Needed: 1,500,000 a year of one reduction gear, used in five small gear cases of a cleaning robot. Heights are from the inner face of the motor's plate.
- It turns on a fixed 3 mm steel pin, between that face and a 4.4 mm collar at height 10.4. The case wall behind the collar is at 11.
- Input: a steel pinion, module 0.6, 12 teeth, shift +0.3, 18 mm away, at heights 0.6 to 5.
- Output: a plastic wheel, module 0.8, shift −0.3, starting at height 6. It has 45 teeth at 22.8 mm or 48 teeth at 24 mm, and passes over this gear's input side.
- Input reduction 4 : 1.
- Torque up to 0.08 N m, speed up to 2,700 rpm, light grease, indoor temperatures.

A 4 : 1 step from 12 teeth needs 48, with a shift of −0.3 to suit the pinion. The 4 mm wide wheel ends at height 4.8, which leaves 1.2 mm under the next wheel. Above it stands a 12-tooth pinion of module 0.8, up to height 10.2.

At 0.08 N m the pinion's teeth carry 0.08/0.0048 = 17 N, or about 17 MPa. Acetal takes that and runs well on a steel pin, and injection moulding makes both gears in one shot, so they can't slip on each other.

The wheel is cored 2 mm deep from below, leaving a 2 mm web and a 1.8 mm rim under the teeth, so that it shrinks evenly. A 6.4 mm hub takes the end thrust on the plate. The gate is on the pinion's end face, 3.1 mm from the axis, where its mark misses the collar. The bore has 0.15 mm of play.

CAD program (build123d, mm):

```python
"""First gear."""

from math import acos, cos, degrees, pi, radians, sin, tan
from build123d import *

WALL = 2
DRAFT = 0.6
GATE_RELIEF = 0.6
FIRST_WHEEL = (0.6, 48, -0.3)
SMALL_PINION = (0.8, 12, 0.3)
BACKLASH = 0.14  # of the module
CASE_H = 11
LAYER_1 = 0.8
FACE = 4
PIN_D = 3
COLLAR_Z = CASE_H - GATE_RELIEF


def polar(r, angle, centre=(0, 0)):
    return centre[0] + r * cos(radians(angle)), centre[1] + r * sin(radians(angle))


def discs(d, places=((0, 0),)):
    with BuildSketch() as sketch:
        with Locations(*places):
            Circle(d / 2)
    return sketch.sketch


def root_radius(gear):
    module, count, shift = gear
    return module * (count / 2 - 1.25 + shift)


def teeth(gear, span=None):
    """Involute teeth of 20 degrees, one centred on +x; span (first, last) gives a sector."""
    module, count, shift = gear
    base, root, tip = module * count / 2 * cos(radians(20)), root_radius(gear), module * (count / 2 + 1 + shift)
    involute = lambda angle: tan(angle) - angle
    half = lambda r: degrees((pi / 2 + 2 * shift * tan(radians(20)) - BACKLASH / 2) / count + involute(radians(20)) - involute(acos(min(base / r, 1))))
    start = base if base > root + 0.2 else root
    radii, pitch = (start, (start + tip) / 2, tip), 360 / count
    numbers = range(span[0], span[1] + 1) if span else range(count)
    edges, feet = [], []
    for k in numbers:
        flanks = [[polar(r, k * pitch + way * half(r)) for r in radii] for way in (-1, 1)]
        feet.append([polar(root, k * pitch + way * half(start)) for way in (-1, 1)])
        edges += [*(Edge.make_three_point_arc(*flank) for flank in flanks), Edge.make_line(flanks[0][2], flanks[1][2])]
        edges += [Edge.make_line(foot, flank[0]) for foot, flank in zip(feet[-1], flanks) if start > root]
    feet.append([(0, 0), (0, 0)] if span else feet[0])
    edges += [Edge.make_line(a[1], b[0]) for a, b in zip(feet, feet[1:] + feet[:1] * bool(span))]
    face = Face(Wire(edges))
    return Sketch([face if face.normal_at().Z > 0 else -face])


def pad(outline, z0, z1, draft=DRAFT, on=Plane.XY, mode=Mode.ADD, r=0):
    """Extrudes the outline from height z0 to z1 above the plane; it narrows by the draft on its way, and r rounds the edges of its end."""
    way = on.z_dir * (1 if z1 > z0 else -1)
    solids = [Solid.extrude(on.offset(z0) * face, way * abs(z1 - z0)) for face in outline.faces()]
    if draft:
        neutral = Plane(on.offset(z0).origin, z_dir=way)
        solids = [s.draft([f for f in s.faces() if abs(f.normal_at().dot(way)) < 0.5], neutral, draft) for s in solids]
    if r:
        solids = [s.fillet(r, s.faces().sort_by(Axis((0, 0, 0), way))[-1].edges()) for s in solids]
    add(solids, mode=mode)


def pocket(outline, z0, z1, draft=DRAFT, on=Plane.XY, r=0):
    """Cuts the outline from its mouth at z0 to z1; r rounds the corners of its floor."""
    pad(outline, z0, z1, draft, on, Mode.SUBTRACT, r)


def holes(d, places, z0, z1, on=Plane.XY):
    pocket(discs(d, places), z0, z1, 0, on)


ORIGIN = [(0, 0)]


def gear_wheel(gear, z0, z1, hub_d, web_at_top=False):
    """A toothed rim on a web, cored out from one face."""
    pad(teeth(gear), z0, z1, 0)
    mouth, floor = (z0, z1 - WALL) if web_at_top else (z1, z0 + WALL)
    pocket(discs(2 * root_radius(gear) - 3.6) - discs(hub_d), mouth, floor, 0)


with BuildPart() as gear:
    gear_wheel(FIRST_WHEEL, LAYER_1, LAYER_1 + FACE, 12.4, web_at_top=True)
    pocket(discs(12.6) - discs(6.4), LAYER_1, LAYER_1 + FACE - WALL, 0)
    pad(discs(6.4), LAYER_1, 0.2, 0)
    pad(teeth(SMALL_PINION), LAYER_1 + FACE, COLLAR_Z - 0.2, 0)
    holes(PIN_D + 0.15, ORIGIN, 0, CASE_H)

result = gear.part
```
